- Holds a thin guard plate 5 mm below a robot's chassis, so that leads can pass between them.
- Below: the guard, 1.5 thick, with a 2.2 mm hole in a round ear 4.5 across.
- Above: a chassis rib 4.8 wide, with a 2.4 mm hole.
- An M2 x 0.4 screw comes up through all three and is tightened from above the chassis.
- Ten of these screws go into the chassis at once, by one person's hands, so none may drop out or tilt before then.
- 100 a year.

A plain tube would set the gap but leave ten loose screws to juggle. I tap it M2 right through instead. Screwed down on the guard, it locks its screw as a stud, and the guard goes up as one piece.

It is turned from 303 stainless bar, tapped and parted off: 4 mm across and 5 long. The diameter stays inside both the 4.5 ear and the 4.8 rib. It also leaves a 1 mm wall round the thread and about 6 mm² of end face to bear round the chassis' 2.4 mm hole. Five millimetres gives twelve turns of thread, far more than an M2 screw needs. The outer edges are broken by 0.15 so that they don't cut into the leads beside them.

The part in CadQuery (millimetres):

```python
"""Guard spacer. It makes its screw fast to the guard, as a stud; tapped through"""

import cadquery as cq

M2 = 2
EDGE_BREAK = 0.15
GUARD_GAP = 5
ROUND_D = 4
d = ROUND_D
bore = M2
length = GUARD_GAP

result = (
    cq.Workplane("XY")
    .circle(d / 2)
    .extrude(length)
    .edges("%CIRCLE")
    .chamfer(EDGE_BREAK)
    .faces(">Z")
    .workplane()
    .hole(bore)
)
```
